This is the arm of a quadcopter with 7-inch propellers. We need 40,000 a year, and one piece should serve left and right.

Take the motor axis as datum, x outward along the arm. The motor has four M3 screws at 45° to the arm, on a 16 or 19 mm circle, and a shaft clip that needs an 8 mm opening. The root is squeezed between two flat plates; the upper one ends 109 mm inboard of the motor. Two M3 screws pass through at (-116.9, 6.6) and (-119.7, -5.7).

The opposite arm meets this one on the body's centre line, which passes through (-129.1, -9.3) at -60° to the arm. The neighbouring propeller is only 3.2 mm away, so the arm must not swing on its screws.

Thrust is 20 N upward, and a crash can put 100 N on the motor seat. Keep it light.

Bending at the plate's edge sizes the shank. At 11.4 × 5 mm, 20 N gives 20 × 109 / 47.5 = 46 MPa, and the 100 N crash gives 230 MPa. Carbon-epoxy sheet bears 600 MPa with its outer fibres along the shank, so I rout the arm from 5 mm sheet. The shank narrows to 9.5 mm at the motor, where the moment is small.

Four radial slots take both motor circles round an 8 mm hole. A window lightens the tip.

Two things stop the swing. The screw holes are reamed to 3.05 mm. The root also carries a tongue, 3.5 mm wide and 2.4 mm thick, and, behind it, a pocket for the opposite arm's tongue with 0.05 mm of play. Since the tongue is just under half the thickness, the same arm turned over fits its partner, and one piece serves both hands. The pocket's mouth is flared, and its 1.1 mm corners suit a 2 mm cutter.

The part in FreeCAD (millimetres):

```python
"""Arm."""

import math
import FreeCAD as App
import Part
from FreeCAD import Vector

ARM_T = 5
M3_CLEAR = 3.2
M3_CLOSE = 3.05  # reamed closer than ISO 273, since the arm screws also dowel the arms to bottom plate and clamps
WHEELBASE = 295
MOTOR_X = 90.5
MOTOR_Y = math.sqrt((WHEELBASE / 2) ** 2 - MOTOR_X**2)
ARM_ANGLE = 60  # from the centre line
NUT_AT = (26.3, 18.5)  # outer screw of an arm
POST_AT = (35.6, 9.9)  # inner screw of an arm, under a short standoff
NECK_W, SHANK_W = 9.5, 11.4
SHANK_SKEW = 1.1  # at its root the shank leans toward the outer screw
PAD = [(-13.6, NECK_W / 2, 8), (-7.6, 10.7, 2.2), (-3.4, 9.5, 3), (-1.6, 7.7, 2.5), (1.6, 7.7, 2.5), (3.6, 9.6, 3), (8, 10.7, 2.2), (10.4, 8.9, 3), (19.3, 6.8, 28), (26.9, 0, 1.1)]
SHANK_END = -110.5
SHAFT_HOLE = 8
MOTOR_PATTERN = (16, 19)  # standard M3 motor bases, measured across opposite holes
TIP_WINDOW = [(9.3, 0, 1.1), (12.3, 3.4, 1.1), (19, 2, 1.5), (20.3, 0, 1.1)]
CLAMP_INNER = [(30, 0, 12), (29.2, 7, 8), (22.2, 15.8, 4), (22.2, 20.6, 3), (26.4, 23, 3), (29.8, 22.8, 2)]
CLAMP_OUTER = [(37.9, 15.6, 2), (39.8, 12, 4), (39.8, 7.6, 4), (38, 4.4, 3), (38, 0, 0)]
ROOT_GAP = 0.1
LAP_X, LAP_W, LAP_L, LAP_T = 34, 3.5, 5.5, 2.4
LAP_PLAY, LAP_END_PLAY, LAP_R = 0.05, 0.3, 1.1


def flipped(corners, sx=1, sy=1):
    return [(sx * x, sy * y, r) for x, y, r in corners]


def whole(half):
    """Both sides of an outline that is symmetric about the X axis."""
    return half + [c for c in flipped(half, sy=-1)[::-1] if c[1]]


def outline(corners):
    """A polygon with rounded corners, as lines and tangent arcs."""
    if sum(a[0] * b[1] - a[1] * b[0] for a, b in zip(corners, corners[1:] + corners[:1])) < 0:
        corners = corners[::-1]
    points, arcs, ends = [Vector(x, y, 0) for x, y, _ in corners], [], []
    for before, at, after, (*_, radius) in zip(points[-1:] + points, points, points[1:] + points[:1], corners):
        back, on = (before - at).normalize(), (after - at).normalize()
        half_angle = back.getAngle(on) / 2
        run = radius / math.tan(half_angle)
        start, end = at + back * run, at + on * run
        middle = at + (back + on).normalize() * (radius / math.sin(half_angle) - radius)
        arcs.append(Part.Arc(start, middle, end).toShape())
        ends.append((start, end))
    edges = []
    for arc, a, b in zip(arcs, ends, ends[1:] + ends[:1]):
        edges += [arc, Part.LineSegment(a[1], b[0]).toShape()]
    return Part.Face(Part.Wire(edges))


def on_arm(x, y, *rest):
    """A place in the frame, as the front left arm sees it."""
    place = App.Rotation(Vector(0, 0, 1), -ARM_ANGLE).multVec(Vector(x - MOTOR_X, y - MOTOR_Y, 0))
    return (place.x, place.y, *rest)


def motor_slots(width):
    """Four radial slots that take both motor patterns."""
    near, far = (across / 2 for across in MOTOR_PATTERN)
    r = width / 2
    slot = Part.Face(Part.Wire([
        Part.Arc(Vector(far, -r, 0), Vector(far + r, 0, 0), Vector(far, r, 0)).toShape(),
        Part.LineSegment(Vector(far, r, 0), Vector(near, r, 0)).toShape(),
        Part.Arc(Vector(near, r, 0), Vector(near - r, 0, 0), Vector(near, -r, 0)).toShape(),
        Part.LineSegment(Vector(near, -r, 0), Vector(far, -r, 0)).toShape(),
    ]))
    return [slot.rotated(Vector(0, 0, 0), Vector(0, 0, 1), angle) for angle in (45, 135, 225, 315)]


def across_lap(half):
    """Both sides of an outline that is symmetric about the tongue, as the arm sees it; each corner is (x from the tongue's middle, y, radius)."""
    return [on_arm(LAP_X + x, y, r) for x, y, r in half + flipped(half, sx=-1)[::-1]]


def lap_pocket():
    """What is taken off the upper half of a root: the top of its own tongue, and a pocket with a flared mouth for the other arm's."""
    flank, butt, flare, end = (LAP_W + LAP_PLAY) / 2, ROOT_GAP / 2, 2 * LAP_R + LAP_END_PLAY, LAP_L + LAP_END_PLAY
    mouth = [(flank, butt), (flank + flare, butt), (flank + flare, butt - flare), (flank, butt - flare)]
    return outline(across_lap([(x, y, LAP_R) for x, y in [(flank, end), *mouth, (flank, -end)]]))


left, right = ((SHANK_END, SHANK_SKEW + side * SHANK_W / 2, 3) for side in (1, -1))
outer = [on_arm(*corner) for corner in [*CLAMP_OUTER[:-1], (CLAMP_OUTER[-1][0], ROOT_GAP / 2, 0.5)]]
inner = [on_arm(*corner) for corner in [(CLAMP_INNER[0][0], ROOT_GAP / 2, 0.5), *CLAMP_INNER[1:-1]]]
tongue = across_lap([(LAP_W / 2, ROOT_GAP / 2, LAP_R), (LAP_W / 2, -LAP_L, LAP_R)])

up = Vector(0, 0, ARM_T)
arm = outline([left, *whole(PAD), right, *outer, *tongue, *inner]).extrude(up)
arm = arm.cut(outline(whole(TIP_WINDOW)).extrude(up))
for slot in motor_slots(M3_CLEAR):
    arm = arm.cut(slot.extrude(up))
arm = arm.cut(Part.makeCylinder(SHAFT_HOLE / 2, ARM_T))
arm = arm.cut(lap_pocket().translated(Vector(0, 0, LAP_T)).extrude(up))
for x, y in (on_arm(*NUT_AT), on_arm(*POST_AT)):
    arm = arm.cut(Part.makeCylinder(M3_CLOSE / 2, ARM_T, Vector(x, y, 0)))

result = arm.removeSplitter()
Part.show(result)
```
